An engine's crankshaft must drive a generator drum through a part that can be taken off again at a depot. 100 are needed a year.

Datum: the crankcase's front face, distances forward.

1. The shaft tapers 1:10 from 26 mm diameter at 29 mm, and the taper ends at 59.5 mm. It has a 6 × 6 × 20 mm key centred at 45 mm, with its top parallel to the axis and 14.5 mm from it, and an M16 × 1.5 thread with a 30 mm washer and a nut tightened to 120 N m. The washer bears at 61 mm.
2. The aluminium drum has a 92 mm recess with its floor at 68 mm, a 60 mm hole through its middle, by which the nut and a puller are reached from the front, and six M6 threads on a 78 mm circle. Its screws go in from the crankcase side.
3. A fixed sleeve of 100 mm bore surrounds the shaft up to 58 mm.
4. Peak torque is 36 N m at 7,000 rpm, with heavy jerks from a two-stroke.
5. Damp air.

The taper should carry the torque and the key only set the position. At 120 N m the nut pulls with about 37 kN. With friction of 0.12 that grips to some 320 N m, nine times the peak, which leaves room for the jerks.

That grip presses the bore with about 110 MPa, too much for aluminium over years of jerks, so the hub is C45 steel. Its body is 44 mm across and 30 mm long. The keyway leaves 6.9 mm of wall at its corners.

A 7 mm flange, 91.96 mm across, centres in the drum's recess. It has six 6.6 mm holes, and the screw heads turn inside the 100 mm sleeve. A 36 mm opening through the flange lets the washer bear at 61 mm.

A taper this slow sticks, so two M6 threads take a puller. The hub is turned, taper-bored, broached and zinc-plated.

CAD program (CadQuery, mm):

```python
"""Generator hub."""

import cadquery as cq

CLEAR = {3: 3.4, 4: 4.5, 5: 5.5, 6: 6.6, 8: 9}
CRANK_D = 26
GEN_INSIDE = 66
VANES = 6
GEN_HUB_D = 44
GEN_HUB_FROM = 31
GEN_HUB_FLANGE = (92, 7)
GEN_HUB_CIRCLE = 78
GEN_HUB_RECESS = 36
PULLER_R = 26.5
GEN_HUB_FACE = GEN_INSIDE + 2  # the flange's front face, on the floor of the drum's recess
GEN_NUT_AT = GEN_HUB_FACE - GEN_HUB_FLANGE[1]
TAPER = 10
TAPER_FROM = 29
KEY = (6, 6, 20)
KEYWAY_TO = 14.8

LEAD = 0.5
R_RECESS = GEN_HUB_FLANGE[0] / 2


def on_taper(z):
    return CRANK_D / 2 - (z - TAPER_FROM) / (2 * TAPER), z


GEN_HUB_OUTLINE = [
    (on_taper(GEN_HUB_FROM)[0] + LEAD, GEN_HUB_FROM), (GEN_HUB_D / 2, GEN_HUB_FROM), (GEN_HUB_D / 2, GEN_NUT_AT - 1), (GEN_HUB_D / 2 + 1, GEN_NUT_AT), (R_RECESS - 0.02, GEN_NUT_AT),
    (R_RECESS - 0.02, GEN_HUB_FACE - LEAD), (R_RECESS - LEAD, GEN_HUB_FACE), (GEN_HUB_RECESS / 2, GEN_HUB_FACE), (GEN_HUB_RECESS / 2, GEN_NUT_AT), on_taper(GEN_NUT_AT), on_taper(GEN_HUB_FROM + LEAD)]

blank = cq.Workplane("XZ").polyline(GEN_HUB_OUTLINE).close().revolve(360, (0, 0, 0), (0, 1, 0))
keyway = cq.Workplane("XY", origin=(0, 0, GEN_HUB_FROM)).box(
    KEYWAY_TO, KEY[0], GEN_NUT_AT - GEN_HUB_FROM, centered=(False, True, False))
front = cq.Workplane("XY", origin=(0, 0, GEN_HUB_FACE))

hub = (
    blank.cut(keyway)
    .copyWorkplane(front)
    .polarArray(GEN_HUB_CIRCLE / 2, 0, 360, VANES)
    .hole(CLEAR[6], GEN_HUB_FLANGE[1])
    .copyWorkplane(front)
    .polarArray(PULLER_R, 90, 360, 2)
    .hole(6, GEN_HUB_FLANGE[1])
)

result = hub
```
